- Shows a car charger's state as one even bar of light, and closes the window in its sealed lid.
- Depths run back from the front of the fascia; everything is centred on the bar.
- Fascia: depth 0 to 2.5 mm, with a round-ended slot of 41.2 × 9.2 mm. It comes off for service, and the lid must stay tight without it.
- Lid: black polycarbonate, depth 2.8 to 5.6 mm, with a round-ended slot of 40.2 × 8.2 mm, chamfered 0.5 mm at the back. Its inside is flat up to 5.1 mm above the bar's centre, then curves back at a radius of 5.2 mm. The part goes in from behind.
- Light board: nine LEDs in three colours, on a face at depth 12 mm. Its two 6 mm bosses stand on the lid 29 mm either side of the centre.
- Outdoors for ten years, −25 to +50 °C, IP65, IK10.
- Quantity: 20,000 a year.

The window must be tight without help from the fascia, so I weld the guide to the back of the lid. Both are polycarbonate, which makes that possible, and one weld all round replaces a gasket and its clamp. The guide is injection moulded in a diffusing grade, which blends the nine LEDs.

- A 45 × 12.5 mm flange, 1.5 mm thick, reaches at least 1.6 mm beyond the lid's chamfered slot all round, to give the weld its width. Above the slot the lid is flat for only 0.5 mm, and a flat flange would run 0.13 mm into the curve beyond. So the flange's front follows that curve, which leaves its upper edge 1.4 mm thick and gives the weld its full width there too. The guide therefore fits only one way up, and a sunk dot on the flange's back marks the top. A blow from the front loads this weld, so the impact test has to prove it.
- The bar is 40 × 8 mm at the flange and tapers by 1° a side to leave the mould. It clears the fascia's slot by about 0.7 mm a side and ends 0.5 mm proud.
- It is hollow from behind. A solid bar would be 7.6 mm thick through the flange and would sink; this one has a 1.5 mm front and 1.7 mm sides. The hollow also puts the front 11 mm from the board, so the light spreads before it arrives.

The model, in OpenSCAD:

```openscad
// Light guide.

$fn = 96;

WALL = 2.8;
ROOT = 0.7;
SMALL_ROOT = 0.5;
PROUD = 0.5;  // how far the light bar stands out of the fascia
LID_FACE = 2.8;
LID_FLAT = 5.1;  // how far the lid's inside is flat above the bar's centre
LID_CURVE = 5.2;  // radius of the lid's inside beyond its flat
LIGHT = [40, 8];

TAPER = 1;
FLANGE = 1.5;
STEPS = 16;  // along each fillet
eps = 0.01;

seat = LID_FACE + WALL;
depth = seat + PROUD;

function arc(centre, r, from, to) =
    [for (i = [0:STEPS]) let (a = from + (to - from) * i / STEPS)
        centre + r * [cos(a), sin(a)]];

// Half the width of a tapered slot, at a distance below its top
function half_width(width, below) = width / 2 - below * tan(TAPER);

module slot_overall(size) {
    hull()
        for (side = [-1, 1])
            translate([side * (size.x - size.y) / 2, 0])
                circle(d = size.y);
}

// Convex slot with a profile of [radius, z] points, from the bottom up
module profiled_slot(size, profile) {
    hull()
        for (side = [-1, 1])
            translate([side * (size.x - size.y) / 2, 0, 0])
                rotate_extrude()
                    polygon(concat(
                        [[0, profile[0].y]],
                        profile,
                        [[0, profile[len(profile) - 1].y]]
                    ));
}

// Slot of the given size at z = top, narrowing downwards to a rounded end
module tapered_slot(size, top, r) {
    centre = [half_width(size.y, depth - r) - r / cos(TAPER), top - depth + r];
    profiled_slot(size, concat(
        arc(centre, r, -90, -TAPER),
        [[half_width(size.y, -eps), top + eps]]
    ));
}

// Fillet where the light bar stands on the flange
module root_fillet(size, top, r) {
    centre = [half_width(size.y, r) + r / cos(TAPER), top - r];
    flare = arc(centre, r, 180 - TAPER, 90);
    for (i = [0:STEPS - 1])
        profiled_slot(size, [
            flare[i],
            flare[i + 1],
            [flare[i + 1].x, top + eps]
        ]);
}

// What the lid's curve takes off the front of the flange's upper edge
module lid_curve() {
    curve = arc([LID_FLAT, seat + LID_CURVE], LID_CURVE, -89, -75);
    rotate([90, 0, 90])
        linear_extrude(LIGHT.x + 10, center = true)
            polygon(concat(
                [[LID_FLAT, seat - eps]],
                curve,
                [[curve[STEPS].x, seat - eps]]
            ));
}

difference() {
    union() {
        tapered_slot(LIGHT, seat, 0.8);
        root_fillet(LIGHT, seat, SMALL_ROOT);
        translate([0, 0, seat])
            linear_extrude(FLANGE)
                slot_overall(LIGHT + [5, 4.5]);
    }
    tapered_slot(LIGHT - [3.4, 3.4], seat + FLANGE, ROOT);
    lid_curve();
    translate([0, 3.4, seat + FLANGE - 0.3])
        cylinder(d = 1, h = 1);  // dot that marks the top
}
```
